The front of our vacuum pump's second stage needs a closing plate that stands in the oil sump. Datum: shaft axis, y up.

Behind it is the iron stator, 102 mm wide and reaching from y = −49 to 50, its 64 mm bore centred at (0, −4). The plate must also dam the exhaust valve's oil well in the stator's top, 36 mm wide with its floor at y = 40. The joint takes M6 tie screws at (±24, 42) and (±32, −35), 6 mm dowels at (±41, −14), O-ring 85×2. The steel rotor runs 0.03 mm away. Its 15 mm journal needs a pressure seal, 15×25×6, next to the stage, good for 1.5 bar, then a bush, 21 mm outside and 10 long, in oil. Beyond that the shaft is 12.92 mm and drives an oil pump on the front face.

That pump has M4 screws at (−5, −37), (−16, 12) and (33, −5), 4 mm dowels at (−3, −24) and (44, 12), and suction at (−6.5, 3).

Sprung 5 mm balls in the stator close against this plate at (30, 26.5) for air, (36, 8) for oil feed and (45, −3) for spill. A tube with a 10.04 mm spigot brings the air from the front. We build 4,000 yearly.

One plate closes the stage, holds the rotor's front end and carries the oil pump. It is sand-cast in grey iron, which grows like the iron stator, so the dowels keep bush and bore in line as the pump warms. Both faces are ground: the rotor runs 0.03 mm from one, and the other closes the oil pump.

The thickness is a sum. The seal's seat takes 6.2 mm and the bush's 10.2; a 1.6 mm lip remains in front, so 18 mm in all. The lip's 13 mm hole leaves 0.04 mm all round the oil pump's shaft.

- **Notch:** 2 mm deep from the front, it cuts through the lip and joins the bush to the pump's suction. Delivery pressure therefore cannot build up behind the seal.
- **Ball seats:** plain 3 mm holes, whose rear edges the balls close.
- **Air tube:** a 10 mm hole grips the spigot with 0.04 mm of press.
- **Dowels:** their holes are blind, 6 mm deep, so the pins cannot creep out forwards.

The part in FreeCAD (millimetres):

```python
"""End plate, drawn lying on its rear face (z = 0), with the shaft's axis on z.

Up in this code is +z, which is forwards in the pump; y is up there.
"""

from math import radians, tan
import FreeCAD as App
import Part
from FreeCAD import Vector

COARSE = {4: 0.7, 5: 0.8, 6: 1, 8: 1.25}
RING_W = 2.5
RING_DEPTH = 1.5
SEAT_LEAD = 0.8
SEAT_ANGLE = 30
END_T = 18
BLOCK_HALF, BLOCK_BOTTOM, DECK = 51, -49, 50
TIES = [(-24, 42), (24, 42), (32, -35), (-32, -35)]
DOWELS = [(-41, -14), (41, -14)]
DOWEL_SEAT = 6
BLOCK_RING = [(52.5, 34, 12), (0, -104, 35.5), (-52.5, 34, 12)]  # O-ring 85 x 2, round the stator's bore, air hole and oil feed, inside the tie screws, dowels and spill hole
BUSH_D = 21
BUSH_L = 10
STAGE_SEAL_D = 25
STAGE_SEAL_SINK = 6.2
BALLAST, OIL_FEED, OIL_SPILL, OIL_PICKUP = (30, 26.5), (36, 8), (45, -3), (-14, -37)
BALL_SEAT = 3
OIL_IN = (-6.5, 3)
OIL_SCREWS, OIL_DOWELS = [(-5, OIL_PICKUP[1]), (-16, 12), (33, -5)], [(-3, -24), (44, 12)]
TUBE_SPIGOT_L = 10


def pilot(kind, d, depth):
    """Diameter and depth of the hole that is drilled first."""
    pitch = COARSE.get(d, 0)
    return {"tap": (round(d - pitch, 2), depth + 2 * pitch), "ream": (d - 0.2, depth + 1)}.get(kind, (d, depth))


def holes(kind, d, depth, points, level, out=1):
    """Tools for holes in the face at a level that looks up (out=1) or down (out=-1)."""
    tools = []
    inward = Vector(0, 0, -out)
    for x, y in points:
        spot = Vector(x, y, level)
        for bore, length in sorted({(d, depth), pilot(kind, d, depth)}):
            tools.append(Part.makeCylinder(bore / 2, length, spot, inward))
        if kind == "seat":
            tools.append(Part.makeCone(d / 2 + SEAT_LEAD * tan(radians(SEAT_ANGLE)), d / 2, SEAT_LEAD, spot, inward))
    return tools


def groove(width, depth, start, end, level, out=1):
    """Tool for a round-ended groove between two centres."""
    a, b = Vector(*start, level), Vector(*end, level)
    along = (b - a).normalize() * (width / 2)
    side = Vector(-along.y, along.x, 0)
    wire = Part.Wire([
        Part.LineSegment(a - side, b - side).toShape(),
        Part.Arc(b - side, b + along, b + side).toShape(),
        Part.LineSegment(b + side, a + side).toShape(),
        Part.Arc(a + side, a - along, a - side).toShape(),
    ])
    return Part.Face(wire).extrude(Vector(0, 0, -depth * out))


def cornered(corners, z, offset=0):
    """A wire round clockwise (x, y, radius) corners, moved outwards by the offset."""
    arcs = []
    for i, (x, y, r) in enumerate(corners):
        p = Vector(x, y, z)
        u = (Vector(*corners[i - 1][:2], z) - p).normalize()
        v = (Vector(*corners[(i + 1) % len(corners)][:2], z) - p).normalize()
        centre = p + (u + v) * (r / u.cross(v).Length)
        radius = r + offset
        arcs.append((centre + Vector(u.y, -u.x, 0) * radius,
                     centre - (u + v).normalize() * radius,
                     centre + Vector(-v.y, v.x, 0) * radius))
    edges = []
    for i, arc in enumerate(arcs):
        edges.append(Part.Arc(*arc).toShape())
        edges.append(Part.LineSegment(arc[2], arcs[(i + 1) % len(arcs)][0]).toShape())
    return Part.Wire(edges)


def band(corners, level):
    """Tool for an O-ring's groove round clockwise (x, y, radius) corners."""
    height = Vector(0, 0, 2 * RING_DEPTH)
    outer = Part.Face(cornered(corners, level - RING_DEPTH, RING_W / 2)).extrude(height)
    inner = Part.Face(cornered(corners, level - RING_DEPTH, -RING_W / 2)).extrude(height)
    return outer.cut(inner)


def joint(level, out):
    """O-ring groove and pry slots of a plate's face."""
    return [band(BLOCK_RING, level),
            *[groove(6, 2, (side * (BLOCK_HALF - 4), 41), (side * (BLOCK_HALF + 2), 41), level, out) for side in (-1, 1)]]


def bearing_seats(level, out, depth):
    """A lip seal next to the stage, and the bush behind it in the oil."""
    return [*holes("seat", STAGE_SEAL_D, STAGE_SEAL_SINK, [(0, 0)], level, out),
            *holes("seat", BUSH_D, depth, [(0, 0)], level - STAGE_SEAL_SINK * out, out)]


def block_blank(t):
    """The block's outline, narrowing upwards by the draft angle."""
    top = DECK - 1
    corners = [(BLOCK_HALF, top, 5), (BLOCK_HALF, BLOCK_BOTTOM, 28), (-BLOCK_HALF, BLOCK_BOTTOM, 28), (-BLOCK_HALF, top, 5)]
    return Part.makeLoft([cornered(corners, 0), cornered(corners, t, -t * tan(radians(1.1)))], True, True)


END_CUTS = [
    *holes("drill", 6.6, END_T + 1, TIES, END_T),
    *holes("ream", 6, DOWEL_SEAT, DOWELS, 0, -1),
    *joint(0, -1),
    *bearing_seats(0, -1, BUSH_L + 0.2),
    *holes("ream", 13, END_T + 1, [(0, 0)], 0, -1),
    groove(2.5, 2, (-4, 2), OIL_IN, END_T),  # the notch keeps the seal at the oil pump's suction
    *holes("ream", 10, TUBE_SPIGOT_L + 0.5, [BALLAST], END_T),
    *holes("drill", BALL_SEAT, END_T + 1, [BALLAST, OIL_FEED, OIL_SPILL], 0, -1),
    *holes("tap", 4, 10.5, OIL_SCREWS, END_T),
    *holes("ream", 4, DOWEL_SEAT, OIL_DOWELS, END_T),
]

p = block_blank(END_T)
for tool in END_CUTS:
    p = p.cut(tool)

result = p.removeSplitter()
Part.show(result)
```
